Each of two arm joints on a small robot is turned by a toothed belt through this wheel. Datum: the joint's axis and the end face of its hub; outward is positive.

- Belt: 2 mm pitch, 9 mm wide, centred at +4.3, from a 30-tooth wheel. The reduction is 3:1.
- Hub: 25.03 mm thick, ending 3 mm outside a bearing whose inner ring is 28.8 mm across. It has four M3 threads on a 17 mm circle; on the same circle, three of four places between them hold 4 mm dowels that stand out 7 mm.
- Torque: 2.5 N m running, 5 N m at most.
- A fixed 4 mm pin at radius 23, its tip at +3, must stop the wheel about 1° past each end of 100° of travel.
- A fixed switch at radius 25, 1 mm inside the wheel, senses a 4 x 2 mm magnet.
- Seen from outside, the thread 45° anticlockwise of the place without a dowel faces the pin at mid-travel. The thread opposite it faces the switch at one end of travel.
- 400 a year. Motors nearby make it warm.

Three times 30 teeth makes 90, a wheel 57 mm across. The toothed face is 10 mm wide, so the belt has 0.5 mm each side. It is a solid ABS print with the axis upright, which draws every tooth in the plane of the layers. The wheel is then centred by its teeth, and pilot and dowel holes are sized in that one set-up, so the teeth run true to the hub.

A 25.05 mm recess, 3 mm deep, centres the wheel, and its rim rests on the bearing's inner ring only. The dowels carry the torque: 5 / (3 × 0.0085) = 196 N each, over 4 x 7 mm, is 7 MPa. The screws just hold it on. With three dowels in four places it fits one way round, which keeps magnet and stop in step.

The stop is a curved slot 4.8 mm wide in the inner face. At full torque its end takes 5 / 0.023 = 217 N. The magnet sits in the same face, at radius 23.5.

The model, in CadQuery:

```python
"""Joint pulley.

z points outward; z = 0 lies 2 mm inside the end face of the hub, so that face is at z = 2.
HUB_END, DRIVE_FACE and HOUSING_BEARING count from the arm's middle plane instead.
"""

import math
import cadquery as cq

ARM_RANGE = (-65, 35)
PRESS = 0.03  # the hub is this much over its bearing's bore
SNUG = 0.02
LEAD = 0.4  # lead-in of seats and pins
CLEAR = 3.4
KEY = 4
B6805 = (25, 37, 7, 28.8)
GT2 = (2, 0.254, 0.376, 0.76)  # pitch, land, back, groove; land and back count from the pitch line
JOINT_TEETH = 90
WHEEL_LOW = 1.3
WHEEL_STEP = 11.3
HUB_SCREWS, HUB_END, HUB_DEEP, HUB_PIN = 17, 38.5, 9, 16  # shoulder hubs: bolt circle, end of the journal, depth of the holes, length of the dowels
END_STOP_AT = 23
END_STOP_PLAY = 0.4
OVERRUN = 1.2
MAGNET = (4, 2)
MAGNET_AT = 23.5
DRIVE_FACE = 36.5
HOUSING_BEARING = 28.5


def polar(r, angle, origin=(0, 0)):
    return origin[0] + r * math.cos(math.radians(angle)), origin[1] + r * math.sin(math.radians(angle))


def circle_of(diameter, count, first=0, origin=(0, 0)):
    return [polar(diameter / 2, first + 360 * k / count, origin) for k in range(count)]


def pitch_radius(teeth, profile=GT2):
    return teeth * profile[0] / (2 * math.pi)


HUB_DOWELS = circle_of(HUB_SCREWS, 4, 45)[:3]  # three of four places, so that the pulley goes on one way only


def arc_slot(r, first, last, wide, start, end):
    """A slot about the origin, from one direction to another."""
    middle, outer, inner = (first + last) / 2, r + wide / 2, r - wide / 2
    return (
        cq.Workplane("XY", origin=(0, 0, start))
        .moveTo(*polar(outer, first))
        .threePointArc(polar(outer, middle), polar(outer, last))
        .threePointArc(polar(wide / 2, last + 90, polar(r, last)), polar(inner, last))
        .threePointArc(polar(inner, middle), polar(inner, first))
        .threePointArc(polar(wide / 2, first - 90, polar(r, first)), polar(outer, first))
        .close()
        .extrude(end - start)
    )


def pulley_teeth(teeth, start, end, profile=GT2):
    """A toothed wheel; each groove is an arc through three points, with lands between them."""
    r, (pitch, land, _, deep) = pitch_radius(teeth, profile), profile
    groove = ((-0.34 * pitch, land), (0, land + deep), (0.34 * pitch, land))
    grooves = [[polar(r - under, math.degrees((k * pitch + along) / r)) for along, under in groove] for k in range(teeth)]
    outline = cq.Workplane("XY", origin=(0, 0, start)).moveTo(*grooves[-1][2])
    for near, bottom, far in grooves:
        outline = outline.lineTo(*near).threePointArc(bottom, far)
    return outline.close().extrude(end - start)


def plain(spots, d, start, end):
    return cq.Workplane("XY", origin=(0, 0, start)).pushPoints(spots).circle(d / 2).extrude(end - start)


MIDDLE = [(0, 0)]
HUB_SHOULDER, HUB_SEAT = HOUSING_BEARING + B6805[2] - DRIVE_FACE, HUB_END - DRIVE_FACE  # where a joint pulley meets its bearing, and its hub
HUB_PILOT, HUB_PIN_TOP, END_STOP_TOP = B6805[0] + PRESS + SNUG, HUB_SEAT - HUB_DEEP + HUB_PIN + 0.8, 5.5

half = (ARM_RANGE[1] - ARM_RANGE[0]) / 2 + OVERRUN - math.degrees(END_STOP_PLAY / END_STOP_AT)  # both joints have the same travel

pulley = (
    pulley_teeth(JOINT_TEETH, WHEEL_LOW, WHEEL_STEP)
    .union(plain(MIDDLE, B6805[3] - 0.2, HUB_SHOULDER, WHEEL_LOW))
    .cut(plain(MIDDLE, HUB_PILOT, HUB_SHOULDER, HUB_SEAT))
)
pulley = pulley.faces("<Z").edges(cq.selectors.RadiusNthSelector(0)).chamfer(LEAD)

# dowel seats, with a lead-in at the mouth
pulley = pulley.cut(plain(HUB_DOWELS, KEY + SNUG, HUB_SEAT, HUB_PIN_TOP))
pulley = (
    pulley.edges("%CIRCLE")
    .filter(lambda e: abs(e.Center().z - HUB_SEAT) < 1e-3 and e.radius() < KEY)
    .chamfer(LEAD)
)

result = (
    pulley.cut(plain(circle_of(HUB_SCREWS, 4), CLEAR, HUB_SEAT, WHEEL_STEP))
    .cut(plain([(-MAGNET_AT, 0)], MAGNET[0] + 0.1, WHEEL_LOW, WHEEL_LOW + MAGNET[1] + 0.1))
    .cut(arc_slot(END_STOP_AT, -half, half, KEY + 2 * END_STOP_PLAY, WHEEL_LOW, END_STOP_TOP))
)
```
